This piece holds a longboard truck's axle and turns with it. Datum S is where the steering axis crosses the kingpin: x runs down the axis, z along the kingpin away from the deck, y across.

- Axle: steel, centred at x −19.5, z −3; 8.2 mm knurled core, 160 mm long, then 7.94 mm journals.
- 608 bearings (inner ring 12 mm across its shoulder) press on the ends at y ±90.
- Rubber barrels, 25 mm across, bear on it at z ±2.75 round the 9.5 mm kingpin and must be kept central.
- A lined socket, 10.18 mm bore with a round bottom centred at x 44, opens at x 38.
- It swings 33° each way past a 26.5 mm wide tower whose top is at z −16.5.

Each wheel pushes it toward the deck, midway between +x and −z, at y ±102: 665 N rated, 1,770 N on landing. Outdoor use. Our castings turn porous above 10 mm. Make 60,000 a year.

Die-cast in A380 round the axle, the hanger needs no long bore, and the steel serves as a core: the 19.5 mm beam is only 5.7 mm thick round it, and at most 9.8 mm in front. Powder coat protects everything but the faced ends.

The beam tapers to 16 mm. Each end has a 12 mm land for the bearing's inner ring and falls away 0.5 mm outside it, clear of the seal.

A 5.5 mm web reaches from beam to pivot. Rings 2.5 mm high form 25.4 mm seats for the barrels. The kingpin's opening is 16 mm at its narrow end; at 33° the pin needs 7.5 mm of that 8 mm half-width. The boardside pocket flares at 14° to let the tower in.

The pivot is a solid 10 mm pin, the foundry's limit, with a round nose and a 5 mm blend at its root.

The landing sets the beam's front. It bends the middle by 1,770 × 102 = 180,540 N·mm, which is 180,540 / √2 = 127,660 N·mm along x and as much along z. The web braces the beam along x, where I estimate less than 10 MPa; along z the beam works almost alone. A round 19.5 mm beam would see 127,660 / 728 = 175 MPa along z and about 180 MPa in all, over A380's 160 MPa yield. So the beam reaches 4 mm further toward −x at the middle, with fuller corners, and fades to round at the ends. Its section modulus along z is 991 mm³: 127,660 / 991 = 129 MPa, and under 140 MPa in all. It does need the web: alone, it would see 179 MPa. Where the web has run out, at y 48, even a round 18.5 mm bar sees only 1,770 × 54 / 622 = 154 MPa.

The added depth lies level with the web, where the die parts; midway between −x and +z it would be an undercut. The metal over the axle is 9.8 mm at its thickest, under the foundry's 10 mm.

CAD program (FreeCAD, mm):

```python
"""Hanger. Origin in the middle of the axle, x toward the centre of the pivot's ball; the steering frame below is that of datum S."""

from math import atan, degrees, radians, sqrt, tan
import FreeCAD as App
import Part
from FreeCAD import Vector

INCH = 25.4
ROUND = 0.5523  # fullness of a corner that is a quarter ellipse; 1 is nearly square
BUSHING_D = 25
BUSHING_EDGE = 0.6
PIVOT_D, BALL_X = 10, 44  # a round pin with a round nose, as thick as it can be die-cast solid
HANGER_W, BEAM_D, BEAM_END_D = 180, 19.5, 16
LAND_D, END_RELIEF = 12, 0.5  # the end touches only the inner ring of a 608 bearing, and falls away from its seal
END_RECESS = 0.6  # cast round the axle, so that the facing tool stays clear of the journal
AXLE_X, AXLE_Z = -19.5, -3  # in the steering frame: the axle is raked toward the deck
RAKE = degrees(atan(AXLE_Z / (BALL_X - AXLE_X)))
STEERING = App.Placement(Vector(), App.Rotation(Vector(0, 1, 0), -RAKE)) * App.Placement(Vector(-AXLE_X, 0, -AXLE_Z), App.Rotation())  # the steering frame, seen from the axle
WEB_STEP = 6
WEB_ROWS = (  # at each step from the middle: reach beyond the beam, fullness of the roadside and of the boardside
    (46, 0.85, 0.9), (44.5, 0.8, 0.85), (39.5, 0.78, 0.7),
    (32.5, 0.76, 0.48), (24.5, 0.72, 0.62),  # lean where the arms swing past the tower
    (16.5, 0.65, 0.9), (10, 0.6, 1), (5.5, ROUND, 0.9), (3, ROUND, 0.8), (2, ROUND, 0.7), (1, ROUND, 0.65), (0.5, ROUND, 0.6),
    *4 * [(0, ROUND, ROUND)],
)
WEB_LEAN = 0.02  # draft of the web's edge
FRONT_REACH, FRONT_FULLNESS = 4, 0.75  # the beam's front at the middle, for landings: as deep over the axle as it can be die-cast solid
NECK_X, NECK_R = 28, 5  # the pivot's root in the web, and its blend, which runs out at the cup's mouth
POCKET_FRONT, POCKET_WAIST, POCKET_TIP = (-12.9, 43), (5, 20), (33, 0)  # corners of its floor
POCKET_CORNER_R, POCKET_SIDE_R, CAST_R = 2.5, 40, 1
POCKET_DRAFT, POCKET_FLARE = 7, 14  # roadside and boardside; the tower swings into the boardside pocket at full lean
SEAT_D, SEAT_RING_D, SEAT_DEPTH = BUSHING_D + 0.4, 31, 2.5  # takes standard 25 mm bushings
WEB_T, OPENING_D = 5.5, 16  # the opening clears the kingpin at full lean
AXLE_D = 5 / 16 * INCH
AXLE_L = 250
AXLE_CORE_D, AXLE_CORE_L = 8.2, 160  # inside the casting


def corner(start, apex, end, fullness):
    """Control points of a rounded corner from start to end, drawn toward the apex."""
    return [start, start + (apex - start) * fullness, end + (apex - end) * fullness, end]


def two_halves(upper, lower):
    """A section for a loft, from two chains of Bezier curves; the lower is mirrored in the x axis."""
    mirrored = [[Vector(p.x, p.y, -p.z) for p in curve[::-1]] for curve in lower[::-1]]
    edges = []
    for poles in upper + mirrored:
        curve = Part.BezierCurve()
        curve.setPoles(poles)
        edges.append(curve.toShape())
    return Part.Wire(edges)


def hanger_section(y, reach, *fullness):
    """The beam, round at its ends and deeper in front at the middle, drawn out on the pivot's side into the web."""
    r = (BEAM_D - (BEAM_D - BEAM_END_D) * (2 * y / HANGER_W) ** 2) / 2
    swell = (1 - (2 * y / HANGER_W) ** 2) ** 2  # 1 at the middle, fading out at the ends
    nose = r + FRONT_REACH * swell
    top = Vector(0, y, r)
    front = corner(Vector(-nose, y, 0), Vector(-nose, y, r), top, ROUND + (FRONT_FULLNESS - ROUND) * swell)
    backs = [corner(top, Vector(r + reach * (1 - WEB_LEAN), y, r), Vector(r + reach, y, 0), full) for full in fullness]
    return two_halves(*[[front, back] for back in backs])


def pivot():
    r = PIVOT_D / 2
    shoulder, tip = Vector(BALL_X, 0, r), Vector(BALL_X + r, 0, 0)
    middle = Vector(BALL_X + r * sqrt(0.5), 0, r * sqrt(0.5))
    profile = Part.Wire([
        Part.makePolygon([tip, Vector(NECK_X, 0, 0), Vector(NECK_X, 0, r), shoulder]),
        Part.Arc(shoulder, middle, tip).toShape(),
    ])
    return Part.Face(profile).revolve(Vector(), Vector(1, 0, 0), 360)


def flared_solid(corners, z, height, draft):
    """A solid that widens upward from z; its outline is given counterclockwise, as corners with their radii."""
    spread, rise = height * tan(radians(draft)), Vector(0, 0, height)
    walls, slants = [], []
    for i, (apex, r) in enumerate(corners):
        before = (apex - corners[i - 1][0]).normalize()
        after = (corners[(i + 1) % len(corners)][0] - apex).normalize()
        n1, n2 = Vector(before.y, -before.x, 0), Vector(after.y, -after.x, 0)  # these point outward
        axis = n1.cross(n2)
        bend = r if axis.z > 0 else -r  # negative where the outline turns inward
        centre = apex - (n1 + n2) * (bend / (1 + n1.dot(n2)))
        first, last = [(centre + n * bend, centre + n * (bend + spread) + rise) for n in (n1, n2)]
        walls.append(Part.LineSegment(*first).toShape().revolve(centre, axis, degrees(n1.getAngle(n2))))
        slants.append((first, last))
    for (_, a), (b, _) in zip(slants, slants[1:] + slants[:1]):
        walls.append(Part.Face(Part.makePolygon([a[0], b[0], b[1], a[1], a[0]])))

    caps = []
    for level in (z, z + height):
        rim = [edge for wall in walls for edge in wall.Edges if all(abs(v.Z - level) < 0.01 for v in edge.Vertexes)]
        caps.append(Part.Face(Part.Wire(Part.sortEdges(rim)[0])))
    return Part.Solid(Part.Shell(walls + caps))


def pocket(draft):
    """The recess in one face of the web, with the ring of the bushing seat standing in it."""
    floor, lean = WEB_T / 2, SEAT_DEPTH * tan(radians(POCKET_DRAFT))
    mirrored = [(x, -y) for x, y in (POCKET_FRONT, POCKET_WAIST)]
    points = [Vector(x, y, floor) for x, y in (POCKET_TIP, POCKET_WAIST, POCKET_FRONT, *mirrored)]
    radii = [POCKET_CORNER_R, POCKET_SIDE_R, POCKET_CORNER_R, POCKET_CORNER_R, POCKET_SIDE_R]
    recess = flared_solid(list(zip(points, radii)), floor, BEAM_D, draft)
    bottom = min(recess.Faces, key=lambda face: face.CenterOfMass.z)
    recess = recess.makeFillet(CAST_R, bottom.Edges)

    inner, outer, top = SEAT_D / 2, SEAT_RING_D / 2, floor + SEAT_DEPTH
    profile = Part.makePolygon([Vector(x, 0, z) for x, z in (
        (inner - 1, 0), (outer + 2, 0), (outer + 2, floor), (outer + lean, floor), (outer, top),
        (inner + lean, top), (inner, floor), (inner - 1, floor), (inner - 1, 0),
    )])
    ring = Part.Face(profile).revolve(Vector(), Vector(0, 0, 1), 360)
    rounded = [edge for edge in ring.Edges if edge.isClosed() and inner - 0.1 < edge.Curve.Radius < outer + 1]
    ring = ring.makeFillet(BUSHING_EDGE, rounded)
    return recess.cut(ring).removeSplitter()


def boardside_recess():
    return pocket(POCKET_FLARE).rotated(Vector(), Vector(1, 0, 0), 180)


def roadside_recess():
    """The pocket, and the opening for the kingpin."""
    r = OPENING_D / 2
    opening = Part.makeCone(r, r + WEB_T * tan(radians(POCKET_DRAFT)), WEB_T, Vector(0, 0, -WEB_T / 2))
    return pocket(POCKET_DRAFT).fuse(opening)


def new_edges(body, part):
    """The edges where the surface of an added or removed part meets the rest of the body."""
    own = Part.Compound([edge for edge in part.Edges if not edge.Degenerated])

    def is_new(edge):
        middle = Part.Vertex(edge.valueAt(edge.getParameterByLength(edge.Length / 2)))
        return middle.distToShape(part)[0] < 0.01 < middle.distToShape(own)[0]

    return [edge for edge in body.Edges if not edge.Degenerated and is_new(edge)]


def hanger_casting():
    steps = range(len(WEB_ROWS) - 1, -len(WEB_ROWS), -1)
    beam = Part.makeLoft([hanger_section(k * WEB_STEP, *WEB_ROWS[abs(k)]) for k in steps], True, False, False, 8)
    pin = pivot()
    pin.Placement = STEERING * pin.Placement
    hanger = beam.fuse(pin)
    hanger = hanger.makeFillet(NECK_R, new_edges(hanger, pin))
    for recess in (boardside_recess(), roadside_recess()):
        recess.Placement = STEERING * recess.Placement
        hanger = hanger.cut(recess)
        hanger = hanger.makeFillet(CAST_R, new_edges(hanger, recess))
    return hanger


def make_axle():
    rod = Part.makeCylinder(AXLE_D / 2, AXLE_L, Vector(0, -AXLE_L / 2, 0), Vector(0, 1, 0))
    core = Part.makeCylinder(AXLE_CORE_D / 2, AXLE_CORE_L, Vector(0, -AXLE_CORE_L / 2, 0), Vector(0, 1, 0))
    return rod.fuse(core)


# Each end: recess round the axle, land and relief
end, journal = HANGER_W / 2, AXLE_D / 2
facing = Part.Face(Part.makePolygon([Vector(x, y, 0) for x, y in (
    (0, end - END_RECESS - journal), (journal + END_RECESS, end), (LAND_D / 2, end),
    (BEAM_END_D - LAND_D / 2, end - 2 * END_RELIEF), (BEAM_END_D, end + 1), (0, end + 1),
    (0, end - END_RECESS - journal),
)])).revolve(Vector(), Vector(0, 1, 0), 360)

result = hanger_casting().cut(facing).cut(facing.mirror(Vector(), Vector(0, 1, 0))).cut(make_axle())
Part.show(result)
```
